A propeller tries to pull its shaft up out of the motor, and this small piece stops it. The shaft is 6 mm in diameter. Its lower end is flush with the lower face of a 686 bearing, whose inner ring is 8.2 mm outside; the piece must not touch anything beyond that ring. An M3 button-head screw, with a head 5.7 mm wide and 1.65 mm high, goes up into the shaft's end. Piece and head together have 4.5 mm of height before they meet the motor mount. The pull is 45 N of lift plus 12 N from a preload spring, and everything here turns together at up to 9,000 rpm. Make 12,000 a year.

A plain ring is enough, parted off bar on a lathe. Free-cutting brass makes that fast.

It is 8 mm across: wider than the shaft, so it catches the inner ring, and 0.2 mm smaller than that ring, so it stays off the shield. The contact from 6 to 8 mm has about 22 mm², so 57 N presses with only 2.6 MPa.

The 3.2 mm hole fits the M3 screw closely and keeps the ring central, which matters at 9,000 rpm. The screw's head bears out to 5.7 mm, so only the outer 1.2 mm is unsupported, and a thickness of 1.2 mm carries that. With the head, the stack is 2.85 mm high and stays 1.65 mm clear of the mount.

The model, in build123d:

```python
"""Thrust washer."""

from build123d import *

THRUST_D, THRUST_BORE, THRUST_T = 8, 3.2, 1.2


def outline(points, plane=Plane.XZ, radius=0):
    """A closed sketch through points; on Plane.XZ they are (radius, height) of a turned piece."""
    with BuildSketch(plane) as sketch:
        with BuildLine():
            Polyline(*points, close=True)
        make_face()
        if radius:
            fillet(sketch.vertices(), radius)
    return sketch.sketch


def bush_profile(bore, outside, z0, z1, edge):
    r0, r1 = bore / 2, outside / 2
    return list(dict.fromkeys([(r0, z0), (r1 - edge, z0), (r1, z0 + edge), (r1, z1 - edge), (r1 - edge, z1), (r0, z1)]))


with BuildPart() as washer:
    revolve(outline(bush_profile(THRUST_BORE, THRUST_D, 0, THRUST_T, 0)), Axis.Z)

result = washer.part
```
